Two batteries of 31 kg stand side by side on the flat floor of a 3 mm sheet tray in a driving robot. I need a stop for each outer side, so the pair cannot slide sideways. Take the battery's outer face and the tray's floor as datum. The battery's foot is 20 mm high, with a 4 mm rounded lower edge; above it the case steps back 2 mm.

The tray is lifted into a bay whose edge passes 27.8 mm outside the battery's face. Along the battery, 145 mm is free. The hardest braking is 2.5 m/s², and both batteries may lean on one stop. It is dry indoors. The tray can take holes or threads wherever you want them. We need 8,000 stops a year.

Both batteries push with 62 kg × 2.5 m/s² = 155 N, low on the foot. That is a small load, so a stock angle does the job: 25 × 25 × 3 mm in 6063-T6, sawn to 110 mm and drilled twice. No tool or bend is needed.

The upright leg faces the battery and, at 25 mm, covers the whole 20 mm foot. Even with the push at the top of the foot, bending is 155 × 20 / (110 × 3² / 6) = 19 MPa.

The other leg points away from the battery, where its screws can be reached. Set 0.3 mm off the battery, it ends 25.3 mm out and clears the bay's edge by 2.5 mm. Its two 5.5 mm holes take M5 screws 80 mm apart. They lie 14 mm from the angle's back, so a 9.5 mm head stays 6 mm clear of the upright.

The part in FreeCAD (millimetres):

```python
"""Battery stop."""

import FreeCAD as App
import Part
from FreeCAD import Vector

PAN = 3
CLEAR = {5: 5.5}
STOP_ANGLE, STOP_LENGTH, STOP_HOLES = 25, 110, [(14, -40), (14, 40)]

ANGLE = [(0, 0), (STOP_ANGLE, 0), (STOP_ANGLE, PAN), (PAN, PAN), (PAN, STOP_ANGLE), (0, STOP_ANGLE)]

points = [Vector(x, -STOP_LENGTH / 2, z) for x, z in ANGLE]
profile = Part.Face(Part.makePolygon(points + points[:1]))
part = profile.extrude(Vector(0, STOP_LENGTH, 0))

for x, y in STOP_HOLES:
    part = part.cut(Part.makeCylinder(CLEAR[5] / 2, PAN + 2, Vector(x, y, -1)))

result = part
Part.show(result)
```
